When our lifting platform goes up 60 mm, a gap opens between it and the fixed guard on the deck. Design a loose guard that follows by itself and closes it. Heights are from the deck; x and y from the deck's centre, y to the rear.

- Fixed guard: 379 x 651 mm outside, centred at y = 13, 36 high.
- Platform skirt: 388 x 660 mm inside, same centre. Its lower edge is at 2 when down and 62 when up.
- Carriage underside: at 45 when down, 105 when up. From it hang four 6 mm shoulders, 40 long with 10 mm heads, at (±175, ±196).
- 20 mm rods at (±160, ±115). Four screws round each, on a 38 mm circle with 9 mm washers, are tightened from above through your part.
- 58 mm columns at (±115, ±175).

No drive or spring, please. 300 a year.

Gravity does the work. The guard stands on the deck until the four shoulders pick it up, and drops back as the platform comes down.

It is a frame of 1.5 mm aluminium, laser-cut, folded and coated: four walls with a narrow web along the top. At 385 x 657 mm outside it has 1.5 mm to the platform's skirt and the same to the fixed guard inside it.

The height is 40 mm. Down, that leaves 5 mm under the carriage. Up, the web hangs with its underside at 65 mm, so the guard spans 26.5 to 66.5. It overlaps the fixed guard by 9.5 mm and the platform's edge by 4.5.

A 332 x 616 mm opening clears the columns and leaves a web 26.5 mm wide at the sides. In that web, 7 mm holes run on the shoulders, and 38 mm square notches let the rods, the washers and a driver through.

The part in FreeCAD (millimetres):

```python
"""Sliding skirt. Stands on the deck until the hangers pick it up, so that no gap opens under the raised platform. Drawn upside down, with the web at z = 0 and the walls rising from it. The origin is the guard's own centre, 13 mm behind the deck's."""

import FreeCAD as App
import Part
from FreeCAD import Vector

PLATFORM_W = 394
PLATFORM_L = 666
PLATFORM_Y = 13
PLATFORM_T = 3
SKIRT_GAP = 1.5
SLIDER_H = 40
SLIDER_T = 1.5
HANGER = (175, 196)
ROD_X = 160
ROD_Y = 115
GUIDE_PCD = 38


def four(x, y, about=(0, 0)):
    return [(about[0] + i * x, about[1] + j * y) for i, j in ((1, -1), (1, 1), (-1, 1), (-1, -1))]


def block(x0, x1, y0, y1, z0, z1, r=0):
    """A box between limits, with its upright edges rounded to r."""
    shape = Part.makeBox(abs(x1 - x0), abs(y1 - y0), z1 - z0, Vector(min(x0, x1), min(y0, y1), z0))
    if r:
        shape = shape.makeFillet(r, [e for e in shape.Edges if e.BoundBox.ZLength > (z1 - z0) / 2])
    return shape


def trough(x, y, z0, z1, r):
    """A box from -x to x and -y to y, with its two lower edges along y rounded to r."""
    shape = block(-x, x, -y, y, z0, z1)
    edges = [e for e in shape.Edges if abs(e.CenterOfMass.z - z0) < 0.01 and abs(e.CenterOfMass.x) > x / 2]
    return shape.makeFillet(r, edges)


def folded(x, y, height, t, r):
    """A sheet with two walls folded up at -x and x, with inside radius r."""
    return trough(x, y, 0, height, r + t).cut(trough(x - t, y, t, height, r))


def pan(width, length, height, t):
    """A sheet with four walls folded up from z = 0, closed at the corners to a seam."""
    x, y = width / 2, length / 2
    sides = folded(x, y - 2.5 * t, height, t, t)
    ends = folded(y, x - 2.5 * t, height, t, t).rotated(Vector(0, 0, 0), Vector(0, 0, 1), 90)
    walls = []
    for s in (-1, 1):
        walls.append(block(-x, x, s * y, s * (y - t), 2.5 * t, height))
        walls.append(block(s * x, s * (x - t), t + 0.4 - y, y - t - 0.4, 2.5 * t, height))
    return sides.multiFuse([ends] + walls).removeSplitter()


inset = 2 * (PLATFORM_T + SKIRT_GAP)
piece = pan(PLATFORM_W - inset, PLATFORM_L - inset, SLIDER_H, SLIDER_T)

x, y = HANGER[0] - 9, PLATFORM_L / 2 - 25
opening = block(-x, x, -y, y, 0, SLIDER_T, 10)
g = GUIDE_PCD / 2
guides = [block(u - g, u + g, v - g, v + g, 0, SLIDER_T, 4) for u, v in four(ROD_X, ROD_Y, (0, -PLATFORM_Y))]
holes = [Part.makeCylinder(7 / 2, SLIDER_T, Vector(u, v, 0)) for u, v in four(*HANGER, (0, -PLATFORM_Y))]
piece = piece.cut(opening.multiFuse(guides).removeSplitter())
for hole in holes:
    piece = piece.cut(hole)

result = piece.removeSplitter()
Part.show(result)
```
